A hand-worked door carries three fuse links and switches a 690 V feeder with them. Datum: middle of the panel; y up, z outward.

- Links at x 0, ±33. Lugs 2 thick, 45 ± 1.5 apart inside, centred on y 0; heads 20 wide, z 62 to 72; necks 6. Each of six blades, at y ±36, needs 32 N to withdraw. Links change by hand with the door off.
- Hinge pins: y −69, z 30, |x| 47.1 to 51.2; 8 mm round, with a front flat 2.8 from centre. The door lifts off upward, only when open.
- Closed: rests at z 46 near y 61; clicks into ovals 5.8 × 2.8 in walls at |x| 51.2, y 25.3, z 41.5.
- Open, 70°: lands on a ridge at z 48, y −88.5 to −93.5.
- Hand force at most 150 N, also against the open stop.
- Fixed under the closed door: hoods 26 wide at each link, up to z 66 at y 29 to 56 and z 57.5 at y −29 to −54; fins 2.2 thick at x ±16.5, z 46.5 near y 0, with peaks at y 32, z 67.5 and y −20.5, z 58.5.
- Clear pane, 94.4 × 84 × 1.5, in front; seal posts, 3.4 × 8, at x ±43, y 47.
- Depth to z 84; 60,000 a year.

Six blades at 32 N would need 194 N in a straight pull. I put the grip 160 mm from the hinge, which brings it to about 83 N plus the detents. The grip is 12 mm thick and cored from both ends by the side slides.

Shelves under the lug heads pull the links, and the frame above pushes them. Behind each upper lug stands the square end of a tongue, 27 mm long and 1.5 thick. Pressing its button lifts it 1.6 mm at about 0.6% strain, and the link slides free.

The hooks are 3.2 mm thick. Their 7.15 mm throats pass the pin's 6.8 mm only near 70°. The end wall meets the stop 22 mm from the hinge, so 150 N at the grip gives about 545 N a hook. That is the weak spot, to be tested.

Glass-filled flame-retardant PA6 carries these loads and still flexes for tongues and detents. Injection moulding forms the shelves through the window's opening.

The model, in build123d:

```python
"""Switching cover."""

from math import cos, radians, sin, tan
from build123d import *

LENGTH, WIDTH, PITCH = 204, 106, 33
SIDE = WIDTH / 2
POLES = (-PITCH, 0, PITCH)
BARRIERS = (-PITCH / 2, PITCH / 2)
DRAFT, WALL, RIB, PLAY, BLEND = 0.6, 2, 1.6, 0.3, 0.5
SLOPE = tan(radians(DRAFT))
BLADE_Z = 27
LUG_GAP, LUG_TOLERANCE, LUG_T, LUG_NECK, LUG_W, LUG_UP, LUG_H = 45, 1.5, 2, 6, 20, 35, 10
LUGS = (-LUG_GAP / 2 - LUG_T, LUG_GAP / 2)
LUG_Z = BLADE_Z + LUG_UP
RIM = 45
LEDGE_Z = 39
DETENT = (25.3, 41.5)
PIVOT_Y, PIVOT_Z, PIN_D, PIN_FLAT, OPEN = -69, 30, 8, 2.8, 70  # hinge
UPPER_DECK = 46
RIDGE_Z = 48
POST_X = 43
POST_Y = 47
FACE, COVER_END, COVER_TOP, PANEL_Z, SKIRT_Z = 76, -60, 62, 48.3, LEDGE_Z + PLAY
PANEL_X, SKIRT_X, BAY_X, APRON_END = 51.6, 50.7, 48.9, 76.5
GRIP_Y, GRIP_Z, GRIP_R, GRIP_BORE = 84, 77.5, 6, 5.2
KEYWAY = [(-4.7, -2.5), (0, -1.2), (0, 1.2), (-4.7, 2.5)]
ARM_FRONT, NOSE_ARC = [(58, 81), (31, FACE)], [(-53, FACE), (-58, 68)]
ARM_HOLLOW, ARM_NECK = [(64, PANEL_Z), (67.4, 59.3), (76, 66)], (81.5, 68.6)
WING = [(29, SKIRT_Z), (29, UPPER_DECK), (88.5, UPPER_DECK), (88, 47.3), (67, 50.7), (65, 51.6), (64, 53.5)]
HOOK_R = 19.4
HOOK_AT = (PIVOT_Y + 8.5, PIVOT_Z - 7)
HOOK_X = 47
HOOK_Y = -38
HOOK_TOP = PIVOT_Z + 6
HOOK_NECK, HOOK_RELIEF_R, HOOK_RELIEF = [(-59.2, 57), (-59.2, RIM), (-58, 40), HOOK_AT, (-42, 26), (-40, SKIRT_Z)], 4.5, (-61, 38)
BORE_R = PIN_D / 2 + 0.15
THROAT = [(0, -PIN_FLAT - 0.2), (3.6, -PIN_FLAT - 0.2), (9, -PIN_FLAT - 3), (9, BORE_R + 5), (2, BORE_R), (0, BORE_R)]
DETENT_ARM, STOP_LAND, STOP_POST_X = 17, 2, 44
ROOM_Y, ROOM_Z = (-82, 95), (2, 90)
RING_YS, RING_Z, RING_D, RING_RECESS, RING_BORE, RING_HUB, SPOKE_W = (-30, 51), 57.3, 14, 10.2, 7.4, 3.2, 1.4
GROOVE_Z, GROOVE_PITCH, GROOVE_W, GROOVE_TOP, GROOVE_OPEN = 52.5, 4.5, 2.5, 28, -28
GROOVE_ENDS = (-57, -57, -56.3, -55, -52.5)
STOP_Z = PIVOT_Z + (RIDGE_Z - PIVOT_Z - (COVER_END - PIVOT_Y) * sin(radians(OPEN))) / cos(radians(OPEN))
STOP_HEEL = (COVER_END + STOP_LAND * cos(radians(OPEN)), STOP_Z - STOP_LAND * sin(radians(OPEN)))
STOP_POST = [(-58.6, STOP_HEEL[1]), (-56.4, STOP_HEEL[1]), (-56.2, 68.5), (-57.5, 66), (-59, 60)]
DIVIDER = [(-58.5, 59), (-57.8, 54), (-55.5, 49), (-35.2, 49), (-20.5, 59.2), (0, 46.8), (31.8, 68.1), (61, 68.1), (60, 74.5), (-53, 74.5), (-57, 68)]
PANE_X, PANE_Y, PANE_T, PANE_TAB, PANE_RIM, PANE_DIP, PANE_PLAY = 47.2, (-30, 40.5), 1.5, (39.5, 54), 1.3, 6, 0.2
BARB, BARB_Z, LEG_W = 0.85, 63, 10
PANE_Z = FACE - PANE_T
HOLDER_X, SHELF_Z, NOSE_Z = LUG_W / 2 + 0.7, LUG_Z - 0.2, LUG_Z + LUG_H + PLAY
CATCH_Y, CATCH_Z, LINK_SLIDE = LUGS[1] + LUG_T + 0.5, LUG_Z + LUG_H - 1.6, 6
SHELVES = ((LUGS[0] - LUG_TOLERANCE - 0.5, LUGS[0] + LUG_T + LUG_TOLERANCE + 0.4), (LUGS[1] - PLAY, CATCH_Y - 0.1))
TONGUE_ROOT, TONGUE_W, TONGUE_T, BUTTON_Y, BUTTON_Z = 52, 6, 1.5, CATCH_Y + LINK_SLIDE + 2, 67.5
UP = (Align.CENTER, Align.CENTER, Align.MIN)
DOWN = (Align.CENTER, Align.CENTER, Align.MAX)
CUT = Mode.SUBTRACT


def span(half, middle=0):
    return middle - half, middle + half


def pad(x, y, z, draft=DRAFT, blend=0):
    """A block over the spans x and y at z[0], which narrows by the draft toward z[1] and may be rounded there."""
    way = 1 if z[1] > z[0] else -1
    with BuildPart(mode=Mode.PRIVATE) as block:
        with BuildSketch():
            Rectangle(x[1] - x[0], y[1] - y[0])
        extrude(amount=abs(z[1] - z[0]), taper=draft)
        if blend:
            fillet(block.edges() - block.edges().group_by(Axis.Z)[0], blend)
    return Plane((sum(x) / 2, sum(y) / 2, z[0]), (1, 0, 0), (0, 0, way)) * block.part


def slab(outline, x, z=None):
    """A side outline (points or a sketch) over the span x; with z, its flanks narrow from z[0] toward z[1]."""
    with BuildPart(mode=Mode.PRIVATE) as block:
        with BuildSketch(Plane.YZ.offset(min(x))):
            Polygon(*outline, align=None) if isinstance(outline, list) else add(outline)
        extrude(amount=abs(x[1] - x[0]), dir=(1, 0, 0))
        if z:
            add(pad(x, span(LENGTH), z), mode=Mode.INTERSECT)
    return block.part


def at_each(xs, shape):
    return [Pos(x, 0, 0) * shape for x in xs]


def both_sides(shape):
    return [shape, shape.mirror(Plane.YZ)]


def hook_pad():
    """Where the side wall is thicker, for a hinge hook"""
    return pad((HOOK_X, SIDE), (ROOM_Y[0] - 2, HOOK_Y), (FACE, ROOM_Z[0]))


def cover_room():
    """The inside of the switching cover, from the end wall to the apron under the grip."""
    corner = (COVER_TOP - WALL, FACE - WALL)
    with BuildSketch(mode=Mode.PRIVATE) as room:
        with BuildLine():
            inner = ThreePointArc((COVER_END + WALL, STOP_Z), (-56.2, 67.5), (-52, FACE - WALL))
            Polyline(inner @ 1, corner, (COVER_TOP - 1.7, UPPER_DECK), (COVER_TOP + 0.2, UPPER_DECK),
                     (COVER_TOP + 0.3, 49.4), (APRON_END, 47.2), (APRON_END, GRIP_Z), (ROOM_Y[1], GRIP_Z),
                     (ROOM_Y[1], ROOM_Z[0]), (ROOM_Y[0], ROOM_Z[0]), (ROOM_Y[0], STOP_Z),
                     (COVER_END, STOP_Z), STOP_HEEL, (COVER_END + WALL - 0.1, STOP_HEEL[1]), inner @ 0)
        make_face()
        fillet([room.vertices().sort_by_distance(at)[0] for at in (corner, inner @ 1)], WALL)
    return slab(room.sketch, span(BAY_X), ROOM_Z) - both_sides(hook_pad())


def finger_room():
    """The room between the grip's arms, in front of the cover and over its apron."""
    with BuildSketch(mode=Mode.PRIVATE) as room:
        Polygon((0, FACE), (COVER_TOP, FACE), (COVER_TOP + 0.3, 51.2), (APRON_END, 49), (APRON_END, GRIP_Z),
                (ROOM_Y[1], GRIP_Z), (ROOM_Y[1], ROOM_Z[1]), (0, ROOM_Z[1]), align=None)
        fillet(room.vertices().sort_by_distance((COVER_TOP, FACE))[0], 4)
    return slab(room.sketch, span(BAY_X), ROOM_Z[::-1])


def holder_openings():
    """What lies open under the window in one bay: over the four shelves, over the link's indicator and round the tongue."""
    return [*[side for low, high in SHELVES for side in both_sides(pad((LUG_NECK / 2, HOLDER_X), (low, high + 0.4), (FACE, SHELF_Z)))],
            pad(span(LUG_W / 2), (SHELVES[0][1] + LINK_SLIDE + 1, SHELVES[1][0] - WALL - 0.5), (FACE, NOSE_Z)),
            pad(span(TONGUE_W / 2 + 1.2), (CATCH_Y - 0.6, TONGUE_ROOT), (FACE, CATCH_Z + TONGUE_T))]


def lug_ways():
    """What lies open behind the noses in one bay: the room between the shelves, and the slots for the lugs' necks."""
    z = (LUG_Z - 3, NOSE_Z)
    return [pad(span(HOLDER_X - 0.2), (SHELVES[0][1], SHELVES[1][0] - WALL), z),
            *[pad(span(LUG_NECK / 2 + PLAY), (low - 0.2, high + 0.6), z) for low, high in SHELVES]]


def pane_seat():
    """The window's recess, the groove for its rim and the ways for its legs."""
    out, inner, end = PANE_X + PANE_PLAY, PANE_X - PANE_RIM - PANE_PLAY, PANE_Y[0] - PANE_PLAY
    y, groove = (end, PANE_Y[1] + PANE_PLAY), (FACE, PANE_Z - PANE_DIP - PANE_PLAY)
    return [pad(span(out), y, (FACE, PANE_Z)), pad(span(PANE_TAB[0] + PANE_PLAY), (0, PANE_TAB[1] + PANE_PLAY), (FACE, PANE_Z)),
            pad(span(out), (end, end + out - inner), groove), *both_sides(pad((inner, out), y, groove)),
            *both_sides(pad((inner - BARB, out + PANE_PLAY), span(LEG_W / 2 + PLAY), (FACE, LUG_Z - 3)))]


def post_openings():
    return both_sides(pad(span(2.3, POST_X), (POST_Y - 4.6, POST_Y + 8.5), (FACE, NOSE_Z)))


def grip_core():
    """The keyhole that hollows one half of the grip."""
    with BuildPart(mode=Mode.PRIVATE) as core:
        with BuildSketch():
            Polygon(*KEYWAY, align=None)
        extrude(amount=SIDE - 1, taper=DRAFT)
        Cone(GRIP_BORE / 2, GRIP_BORE / 2 - (SIDE - 1) * SLOPE, SIDE - 1, align=UP)
    return Plane((SIDE, GRIP_Y, GRIP_Z), (0, 1, 0), (-1, 0, 0)) * core.part


def cover_side_cuts():
    """Grooves, vents, spoked rings, detent slit and grip core of one side."""
    face = Plane.YZ.offset(SIDE)
    rings = [(y, RING_Z) for y in RING_YS]
    with BuildPart(mode=Mode.PRIVATE) as cuts:
        for top, floor in ((GROOVE_TOP, PANEL_X - 1.5), (GROOVE_OPEN, BAY_X - 0.9), (HOOK_Y + 1.5, HOOK_X - 0.2)):
            with BuildSketch(face):
                for k, end in enumerate(GROOVE_ENDS):
                    with Locations(((top + end) / 2, GROOVE_Z + k * GROOVE_PITCH)):
                        SlotOverall(top - end, GROOVE_W)
                with Locations(rings):
                    Circle(RING_D / 2, mode=CUT)
            extrude(amount=floor - SIDE)
        with Locations([face * Pos(*at) for at in rings]):
            Cone(RING_RECESS / 2 - 0.5, RING_RECESS / 2, 3, align=DOWN)
        with BuildSketch(face):
            with Locations(rings):
                Circle(RING_BORE / 2)
                Circle(RING_HUB / 2, mode=CUT)
                with PolarLocations(RING_BORE / 3, 3, start_angle=90):
                    Rectangle(RING_BORE / 2, SPOKE_W, mode=CUT)
            with Locations((DETENT[0] - DETENT_ARM, RIM - 0.8)):
                SlotOverall(DETENT_ARM + 6, 1.2, align=(Align.MIN, Align.CENTER))
        extrude(amount=BAY_X - 0.9 - SIDE)
        add(grip_core())
    return cuts.part


grip = Vector(GRIP_Y, GRIP_Z)
with BuildSketch() as panel:
    with BuildLine():
        crown = CenterArc(grip, GRIP_R, -55, 148)
        ThreePointArc(crown @ 1, *ARM_FRONT)
        Line(ARM_FRONT[1], NOSE_ARC[0])
        ThreePointArc(*NOSE_ARC, (COVER_END, STOP_Z))
        Polyline((COVER_END, STOP_Z), (COVER_END, PANEL_Z), ARM_HOLLOW[0])
        ThreePointArc(*ARM_HOLLOW)
        ThreePointArc(ARM_HOLLOW[2], ARM_NECK, crown @ 0)
    make_face()
    fillet([panel.vertices().sort_by_distance(corner)[0] for corner in ((COVER_END, PANEL_Z), NOSE_ARC[0])], 2.5)
with BuildPart() as body:
    add(slab(panel.sketch, span(PANEL_X)))
    fillet(body.faces().filter_by(Axis.X).edges(), BLEND)
with BuildPart() as bosses:
    with BuildSketch(Plane.YZ.offset(PANEL_X)):
        with Locations(grip):
            Circle(GRIP_R - 0.6)
        split(bisect_by=Plane.YZ.offset(GRIP_Y - 4.2))
        with Locations([(y, RING_Z) for y in RING_YS]):
            Circle(RING_D / 2)
    extrude(amount=1)
    fillet(bosses.edges().group_by(Axis.X)[-1], 0.3)
with BuildSketch() as skirt:
    with Locations(HOOK_AT):
        Circle(HOOK_R)
    split(bisect_by=Plane.XZ.offset(-HOOK_TOP))
    Polygon(*HOOK_NECK, *WING, align=None)
    with Locations(HOOK_RELIEF):
        Circle(HOOK_RELIEF_R, mode=CUT)
    # The hook's flared throat lets the pin pass only near the open stop
    with Locations((PIVOT_Y, PIVOT_Z)):
        Circle(BORE_R, mode=CUT)
        Polygon(*THROAT, align=None, rotation=180 - OPEN, mode=CUT)
with BuildPart() as tongue:
    # Its square end springs in behind the upper lug; a finger on the button frees the link
    add(pad(span(TONGUE_W / 2), (CATCH_Y, TONGUE_ROOT + 1), (CATCH_Z + TONGUE_T, CATCH_Z)))
    add(pad(span(TONGUE_W), (TONGUE_ROOT, TONGUE_ROOT + 2.5), (NOSE_Z, CATCH_Z)))
    add(pad(span(TONGUE_W / 2 - 0.2), span(1.5, BUTTON_Y), (CATCH_Z, BUTTON_Z), blend=BLEND))
with BuildPart() as cover:
    add([body.part, slab(skirt.sketch, span(SKIRT_X))])
    add([cover_room(), finger_room()], mode=CUT)
    # Grip, its end discs, the rings and the detent pips
    with BuildSketch(Plane.YZ):
        with Locations(grip):
            Circle(GRIP_R)
        with Locations((GRIP_Y - 1.5, GRIP_Z)):
            Circle(GRIP_R - 1)
    extrude(amount=BAY_X, both=True)
    add(both_sides(bosses.part))
    with BuildSketch(Plane.YZ.offset(SKIRT_X)):
        with Locations(DETENT):
            SlotOverall(5, 3.3)
    mirror(extrude(amount=1, taper=45), about=Plane.YZ)
    # Posts behind the open stop, dividers, and the window's frame
    add(both_sides(slab(STOP_POST, (STOP_POST_X, BAY_X), (FACE, RIM))))
    add(at_each(BARRIERS, slab(DIVIDER, span(RIB / 2), (FACE, RIM))))
    end, under_groove = PANE_Y[0] - WALL, (FACE - 1, PANE_Z - PANE_DIP - RIB)
    add(pad(span(BAY_X + 1), (end, PANE_TAB[1] + 1), (FACE - 1, NOSE_Z)))
    add(pad(span(BAY_X + 1), (end, end + 5), under_groove))
    add(both_sides(pad((PITCH + HOLDER_X + 0.5, BAY_X + 1), (end, PANE_Y[1] + RIB), under_groove)))
    add(both_sides(pad((PANE_X, BAY_X + 1), span(LEG_W / 2), (FACE - 1, BARB_Z))))
    # Fuse holders: shelves pull the lugs' heads, and the frame and its noses push them
    add(at_each(POLES, pad(span(HOLDER_X + RIB), (SHELVES[0][0] - WALL, SHELVES[1][1]), (PANE_Z, SHELF_Z - RIB))))
    for cut in holder_openings() + lug_ways():
        add(at_each(POLES, cut), mode=CUT)
    add(at_each(POLES, tongue.part))
    add([*pane_seat(), *post_openings(), *both_sides(cover_side_cuts())], mode=CUT)

result = cover.part
```
